- Needed: 20,000,000 a year, ten in each board socket.
- Job: press on the top of a plug-in card and carry 0.5 A to a solder pad behind it.
- Datum, mm: y rearwards from the socket's peg line, z up from the board. The card enters towards +y.
- Pad 0.5 wide, y = 3.1 to 5.1; nothing beyond y = 4.6.
- Body: blind pocket y = 1.05 to 3.2, z = 1.30 to 1.68, 0.22 wide at its inner end. Upright groove with its floor at y = 3.2, open to the rear. Spring channel y = -2.2 to 3.7, z = 3.3 to 4.55, at least 0.25 wide; headroom 4.75 between y = -1.6 and -0.9.
- Card 0.9 to 1.1 thick, loose between z = 2.75 and 3.90, touched at y = -0.45 to -0.95.
- Force at least 0.3 N on a 1.0 card anywhere there.
- The entering card pushes the contact out of its pocket with 0.7 N.
- 100 matings; reflow at 260 °C.

The spring has to reach from a leg at the rear to a point in front of the peg line, about 4 mm. That length keeps the stress moderate: I estimate 650 MPa at the full 0.39 of travel. C5210 XSH phosphor bronze, with a yield of at least 800 MPa, is enough.

It is blanked flat from 0.2 strip and stands on edge, so the hard temper needs no bending. Nickel and gold then cover the cut edge that touches the card.

The leg and elbow are 0.45 deep, and the beam tapers to 0.2 before the crest. The crest hangs at z = 3.51, so a 0.9 card lying on the floor still bends it 0.14. In front of it the tip turns up at 25° and ends above z = 3.90, where the card's edge cannot butt against it.

The card pushes the contact out of its pocket, so the 0.40 high anchor arm is a press fit with two barbs. The trailing barb is higher and cuts fresh plastic.

The model, in FreeCAD:

```python
"""Upper contact."""

from math import cos, radians, sin, tan
import FreeCAD as App
import Part
from FreeCAD import Vector

FLOOR_Z = 2.75
CONTACT_Y = -0.5  # well back, for a long spring in the lower contact, which touches the card from below
STRIP_T, CORNER_R, ROOT_R, TIP_R = 0.2, 0.1, 0.25, 0.09
SEAT, BACK, STUB_END, TOE = 3.2, 3.7, 4.0, 4.55  # the upright's two edges, carrier stub, end of the foot
FOOT_H, FOOT_R, STUB_H = 0.25, 0.12, 0.6
ANCHOR_L, ANCHOR_H, ANCHOR_PRESS = 2.0, 0.4, 0.02  # a light press in its pocket
ANCHOR_DROP = 0.15  # below the stub, so that the spring's root lies low
POCKET_H = ANCHOR_H - ANCHOR_PRESS
BARBS = [(1.25, 0.04), (0.55, 0.08)]  # back from the seat, bite
BARB_LAND, BARB_RAMP = 0.15, 0.3
FREE_GAP, CREST_R = 0.4, 0.6
BEAM_MIN = STRIP_T  # no beam is blanked narrower than the strip is thick
LOWER_RISE = 0.36  # the lower contact's crest over the slot's floor, which ends its travel
LOWER_CREST_Z = FLOOR_Z + LOWER_RISE
UPPER_STUB_Z, UPPER_ROOT, ELBOW_Z, ELBOW_R = 1.45, 0.45, 4.45, 1.0
UPPER_RAMP, SHOULDER_L, UPPER_TIP_L = 25, 1.0, 1.1
UPPER_CREST_Z = LOWER_CREST_Z + FREE_GAP


def polar(point, length, angle):
    return point + Vector(0, length * cos(radians(angle)), length * sin(radians(angle)))


def upper_beam():
    """The spring as (outer corner, depth, outer radius, inner radius): root, elbow, shoulder, downward crest, raised tip."""
    hollow_r = CREST_R - BEAM_MIN
    crest = Vector(0, CONTACT_Y, UPPER_CREST_Z + CREST_R - hollow_r / cos(radians(UPPER_RAMP)))
    return [(Vector(0, BACK, UPPER_STUB_Z + STUB_H), UPPER_ROOT, ROOT_R, CORNER_R),
            (Vector(0, BACK, ELBOW_Z), UPPER_ROOT, ELBOW_R, ELBOW_R - UPPER_ROOT),
            (polar(crest, SHOULDER_L, UPPER_RAMP), BEAM_MIN, CREST_R, hollow_r),
            (crest, BEAM_MIN, hollow_r, CREST_R),
            (polar(crest, UPPER_TIP_L, 180 - UPPER_RAMP), BEAM_MIN, TIP_R, TIP_R)]


def contact_edges(stub_z, beam):
    """A contact's outline in three runs of (y, z, radius): foot side, throat, back of the spring."""
    points, depths, outer_radii, inner_radii = zip(*beam)
    ways = [(b - a).normalize() for a, b in zip(points, points[1:])]
    inner = [point + Vector(1, 0, 0).cross(a + b) * (depth / (1 + a.dot(b)))
             for point, depth, a, b in zip(points, depths, ways[:1] + ways, ways + ways[-1:])]
    anchor_z = stub_z - ANCHOR_DROP
    nose, top = SEAT - ANCHOR_L, anchor_z + ANCHOR_H
    leg = inner[1] - inner[0]
    inner[0] = inner[0] + leg * ((top - inner[0].z) / leg.z)  # the leg's inner edge runs on down to the anchor
    barbs = []
    for at, bite in BARBS:
        y, z = SEAT - at, anchor_z + POCKET_H + bite
        barbs += [(y - BARB_LAND - BARB_RAMP, top, 0), (y - BARB_LAND, z, 0), (y, z, 0), (y + z - top, top, 0)]
    foot = [(STUB_END, stub_z, 0), (BACK, stub_z, CORNER_R), (BACK, FOOT_H, FOOT_R), (TOE, FOOT_H, FOOT_R),
            (TOE, 0, FOOT_R), (SEAT, 0, BACK - SEAT), (SEAT, anchor_z, CORNER_R), (nose, anchor_z, FOOT_R)]
    throat = [(nose, top, FOOT_R), *barbs, *[(p.y, p.z, r) for p, r in zip(inner, inner_radii)]]
    back = [*[(p.y, p.z, r) for p, r in zip(points, outer_radii)][::-1], (STUB_END, stub_z + STUB_H, 0)]
    return foot, throat, back


def rounded_outline(corners):
    """A closed outline through (y, z, radius) corners, starting from a sharp one."""
    first = last = Vector(0, *corners[0][:2])
    edges = []
    for before, corner, after in zip(corners, corners[1:], corners[2:] + corners[:1]):
        point, radius = Vector(0, *corner[:2]), corner[2]
        if not radius:
            edges.append(Part.LineSegment(last, point).toShape())
            last = point
            continue
        a = (Vector(0, *before[:2]) - point).normalize()
        b = (Vector(0, *after[:2]) - point).normalize()
        half = a.getAngle(b) / 2
        start, end = point + a * (radius / tan(half)), point + b * (radius / tan(half))
        middle = point + (a + b).normalize() * (radius / sin(half) - radius)
        edges += [Part.LineSegment(last, start).toShape(), Part.Arc(start, middle, end).toShape()]
        last = end
    edges.append(Part.LineSegment(last, first).toShape())
    return Part.Wire(edges)


UPPER_EDGES = contact_edges(UPPER_STUB_Z, upper_beam())

corners = [corner for run in UPPER_EDGES for corner in run]
profile = Part.Face(rounded_outline(corners))
profile.translate(Vector(-STRIP_T / 2, 0, 0))
result = profile.extrude(Vector(STRIP_T, 0, 0))
Part.show(result)
```
